- Two of these end the tilt of a crane-hung glass lifter when the pane lies flat. 600 a year.
- Datum: the tilt axis, with distances given forward and up from it.
- Each stands on a steel base plate whose top is 35.5 mm below the axis, against the inner face of an upright side plate. The side plate's top edge is 24 mm above the axis.
- The arm's heel has an ear on each side, 10 mm wide along the axis and 2 mm off the side plate. At the end of travel the ear's flat top arrives from below, level, at 4 mm above the axis. Its tip is then 32 mm forward.
- The arm's hinge sleeve, 36 mm in diameter, turns about the axis and must stay free.
- The arm's tube, 60 mm wide, swings between the two stops, 13 mm from each side plate.
- Load: a pane of 7.85 kN gripped 50 mm off centre gives 390 N m, shared by both stops.

The ear comes up from below, so the stop must reach over it: an upright leg with a nose toward the axis. One laser-cut S355 plate gives this shape, and it welds to both the base and the side plate.

The nose's underside is 4 mm above the axis and starts 22 mm forward, so 10 mm of the ear bears on it. Its corner stays 4 mm clear of the sleeve. The leg starts at 36 mm, beyond the ear's tip, and a 3 mm radius eases the inside corner.

Contact lies about 27 mm from the axis, so each stop takes 390 / 0.027 / 2 = 7.2 kN. The leg is 28 mm deep and 12 mm thick. Even without help from the side plate, bending and pull together give about 130 MPa in it.

The 12 mm thickness spans the 2 mm gap and the ear's 10 mm width, and leaves 1 mm to the arm's tube. The top ends level with the side plate.

CAD program (build123d, mm):

```python
"""Heel stop. Drawn about the tilt axis, x forward, y up and z along the axis: at 90 degrees an ear of the heel comes up under its nose."""

from build123d import *

TRAY_Z = 29
TRAY_T = 2
FLOOR_Z = TRAY_Z + TRAY_T  # the lifter's floor; the heights from here to HINGE_Z count from the glass
GLIDE_T = 5
GLIDE_PLAY = 0.5
BASE_Z = FLOOR_Z + GLIDE_T + GLIDE_PLAY
BASE_T = 8
BASE_TOP = BASE_Z + BASE_T
CHEEK_TOP = 104
HINGE_Z = 80
STOP_FROM = 36
HEEL_FACE = 4
HEEL_STOP_T, HEEL_STOP_NOSE, HEEL_STOP_TO = 12, 22, 64  # one inside each side plate

low, top = BASE_TOP - HINGE_Z, CHEEK_TOP - HINGE_Z
with BuildPart() as stop:
    with BuildSketch() as outline:
        Polygon((STOP_FROM, low), (HEEL_STOP_TO, low), (HEEL_STOP_TO, top), (HEEL_STOP_NOSE, top), (HEEL_STOP_NOSE, HEEL_FACE), (STOP_FROM, HEEL_FACE), align=None)
        fillet(outline.vertices().sort_by_distance((STOP_FROM, HEEL_FACE))[0], 3)
    extrude(amount=HEEL_STOP_T)

result = stop.part
```
